This is the front half of the floor plate of a robotic mower's dock. Datum: x forward and y left from the parked mower's rear axle, z up from its tyres' contact. Ground is z −13.

- Drive wheels stand at x 0, y ±185: 265 N on one at worst, 91 N push together.
- The rear half meets it at x −7. Four tongues at y ±80 and ±220, 2.5 thick and 26 wide, reach x 22. Each has a peg 11.7 across at x 10, up to 7.5 over the ground. Two lugs, 10 across, stand on the joint at x −7, y ±272.
- A column stands at z −2 on 4.2 screws at x 470 and 492, y ±92. Close its back, x 505 and 249 wide, up to z 56, round an M12 gland at z 35.
- Ground pegs of 20: x 480, y ±260.
- A 2.4 wire runs underneath along y 0.

Keep within x 600, y ±350. Outdoors; 40,000 a year.

The plate lies in sun and wet and gets stepped on, so I choose polypropylene with a UV stabiliser, without which the sun would make it brittle. It is moulded, with everything open to the ground. The top is 3.3 mm thick. Ribs, 2 mm at the root, reach the ground every 75 mm along x. Of the lengthwise ribs, two lie at y ±186, right under the drive wheels.

Staggered studs, 2 mm high, grip the tyres and bring their contact to z 0.

The tongues lie in pockets with 0.5 mm on each side. Their pegs enter slots, 12 mm along x and 13 mm along y, so the wheels' push passes to the rear half after 0.15 mm of play. Round 12 mm sockets would be too tight sideways: if the two mouldings' shrinkage differs by 0.2%, the outer pegs stand 0.44 mm off at y ±220, against 0.15 mm of play. The slots leave them 0.65 mm, so the pockets guide the tongues sideways. The lugs have half-round notches in the joint's edge, 13 mm across, loose enough not to fight the pegs.

The column's screws bite into 9 mm bosses, whose holes run through the full 11 mm of height. An upright wall, 3.3 mm thick at its foot, closes the column's back, with a notch open at the top for the gland. Peg holes are 21.8 mm, and the wire has a channel of 2.6 x 3 mm.

CAD program (CadQuery, mm):

```python
"""Front plate."""

import math
import cadquery as cq

WALL, THIN, DRAFT, FINE = 3, 2.5, 1, 0.55  # walls; usual draft, and the draft of seats and guides
PILOT = {4.2: 3.3}  # core holes for thread-forming screws
PLATE = (-398, 535, 310)
GROUND, PLATE_Z, JOINT_X = -13, -2, -7
STUD_X, STUD_Y, STUDS_END = 13.8, 13, 305
PEG_HOLE = (480, 260)
TONGUES = (-220, -80, 80, 220)
JOINT_BEVEL, JOINT_LUG_Y, JOINT_LUG_D = 2, 272, 10  # the joint is a V groove, with a round lug near each end
WIRE_WAY = (2.6, 3)  # width and height of the channel for the wire under the plate, along y 0
COLUMN_BACK = 505
COLUMN_SCREWS = [(x, y) for x in (470, 492) for y in (-92, 92)]
GLAND_Z = 35


def pair(points):
    """Points on the left side, and their mirror images on the right."""
    return [(x, s * y) for x, y in points for s in (1, -1)]


def oblong(length, width, r):
    return cq.Sketch().rect(length, width).vertices().fillet(r)


def level(z):
    return cq.Workplane("XY", origin=(0, 0, z))


def copies(body, places):
    solid = body.val()
    return cq.Workplane("XY").pushPoints(places).eachpoint(lambda loc: solid.moved(loc), combine=False)


def spin(points, places):
    """Revolves a section (r, z) about the vertical, at each place."""
    return copies(cq.Workplane("XZ").polyline(points).close().revolve(360, (0, 0, 0), (0, 1, 0)), places)


def lean(z0, z1, draft):
    return abs(z1 - z0) * math.tan(math.radians(draft))


def pin(d, z0, z1, places, draft=DRAFT):
    """A round boss of diameter d at z0."""
    return spin([(0, z0), (d / 2, z0), (d / 2 - lean(z0, z1, draft), z1), (0, z1)], places)


def seat(d, z0, z1, places, lead=0.5, draft=FINE):
    """A bore from its mouth at z0, with a lead-in. It has its size half way down."""
    k = lean(z0, z1, draft) / 2
    return spin([(0, z0), (d / 2 + k + lead, z0), (d / 2 + k, z0 + math.copysign(lead, z1 - z0)),
                 (d / 2 - k, z1), (0, z1)], places)


def trim(body, point, normal):
    """Removes what lies beyond a plane, on the side of its normal."""
    return body.cut(cq.Workplane(cq.Plane(origin=point, normal=normal)).rect(2000, 2000).extrude(500))


def plate_form():
    """The dock plate's bevelled outside."""
    rear, front, half = PLATE
    form = (
        cq.Workplane("XY", origin=((rear + front) / 2, 0, GROUND))
        .placeSketch(oblong(front - rear, 2 * half, 6))
        .extrude(PLATE_Z - GROUND, taper=2)
    )
    for x, y, normal in ((front - 12, 0, (9, 0, 12)), (0, half - 17, (0, 9, 17)), (0, 17 - half, (0, -9, 17)),
                         (461, 253, (9.3, 3.8, 110)), (461, -253, (9.3, -3.8, 110))):
        form = trim(form, (x, y, PLATE_Z), normal)
    return form


def studs():
    """Staggered rows of grip studs on the top and on both side bevels."""
    half = PLATE[2]
    places = []
    for i in range(int(STUDS_END / STUD_X) + 1):
        x = i * STUD_X
        row = [(j + i % 2 / 2) * STUD_Y for j in range(-23, 24)]
        places += [(x, y, PLATE_Z) for y in row if abs(y) < half - 20
                   and math.hypot(x - JOINT_X, abs(y) - JOINT_LUG_Y) > JOINT_LUG_D]
        down = 4 + i % 2 * 7
        places += [(x, s * (half - 17 + down), PLATE_Z - down * 9 / 17) for s in (1, -1)]
    return places


def plate_section():
    """The front section of the plate, without its studs."""
    half = PLATE[2]
    joint = JOINT_X + 0.75
    form = plate_form()
    depth = GROUND - 4 - PLATE_Z

    # the hollow underneath, less the ribs and the material around the holes
    hollow = trim(form.translate((0, 0, -3.3)), (joint + WALL, 0, GROUND), (-1, 0, 0.02))
    hollow = (
        hollow
        .cut(level(PLATE_Z).pushPoints([(JOINT_X + x, 0) for x in range(75, 505, 75)])
             .rect(2.1, 2 * half + 9).extrude(depth, taper=DRAFT))
        .cut(level(PLATE_Z).pushPoints([(0, y) for y in (-186, -120, -40, 40, 120, 186)])
             .rect(1200, 2.1).extrude(depth, taper=DRAFT))
        .cut(spin([(0, PLATE_Z), (26, PLATE_Z), (23, -10.5), (14, -10.5), (13.8, GROUND - 4), (0, GROUND - 4)],
                  pair([PEG_HOLE])))
        .cut(pin(JOINT_LUG_D + 9, PLATE_Z, GROUND - 4, pair([(JOINT_X, JOINT_LUG_Y)])))
    )

    section = trim(form, (joint, 0, GROUND), (-1, 0, 0.02))
    section = trim(section, (joint + JOINT_BEVEL, 0, PLATE_Z), (-1, 0, 1))
    return (
        section
        .cut(hollow)
        .cut(level(GROUND).rect(1200, WIRE_WAY[0]).extrude(WIRE_WAY[1]))
        .cut(spin([(0, 0), (24, 0), (20.5, -7.5), (12.5, -7.5), (11, -9), (10.9, GROUND - 1), (0, GROUND - 1)],
                  pair([PEG_HOLE])))
    )


def with_studs(plate):
    stud = level(-1.6).polygon(6, 2 * 3.1).extrude(1.6 - PLATE_Z, taper=23)
    return plate.union(copies(stud, studs()), clean=False)


plate = plate_section()

tongues = [(JOINT_X + 17, y) for y in TONGUES]
slot = level(GROUND + THIN).placeSketch(oblong(12, 13, 5.5)).extrude(7.7 - THIN)
lead_in = level(GROUND + THIN).placeSketch(oblong(13, 14, 6)).extrude(1, taper=45)
plate = (
    plate
    .cut(level(GROUND).pushPoints([(x - 3, y) for x, y in tongues]).rect(32, 27).extrude(THIN))
    .union(pin(17, GROUND + 8.5, GROUND + THIN, tongues, 2))
    .cut(copies(slot, tongues))  # slot for the peg: close along x, with room along y for unequal shrinkage
    .cut(copies(lead_in, tongues))  # its lead-in
    .cut(pin(JOINT_LUG_D + 3, PLATE_Z, GROUND, pair([(JOINT_X, JOINT_LUG_Y)]), 2))
    .union(pin(9, PLATE_Z - 1, GROUND, COLUMN_SCREWS))
    .cut(seat(PILOT[4.2], PLATE_Z, GROUND, COLUMN_SCREWS))
)

# back wall of the column's foot
back_wall = (
    cq.Workplane("XY", origin=(COLUMN_BACK + 1.95, 0, PLATE_Z - 1))
    .rect(3.3, 248)
    .extrude(56 - (PLATE_Z - 1), taper=0.6)
)
lead_notch = (
    cq.Workplane("YZ", origin=(COLUMN_BACK, 0, 0))
    .polyline([(-7, 57), (-6.1, GLAND_Z - 6.1), (6.1, GLAND_Z - 6.1), (7, 57)])
    .close()
    .extrude(5)
    .edges("|X").edges("<Z")
    .fillet(6)
)
plate = plate.union(back_wall).cut(lead_notch)

result = with_studs(plate)
```
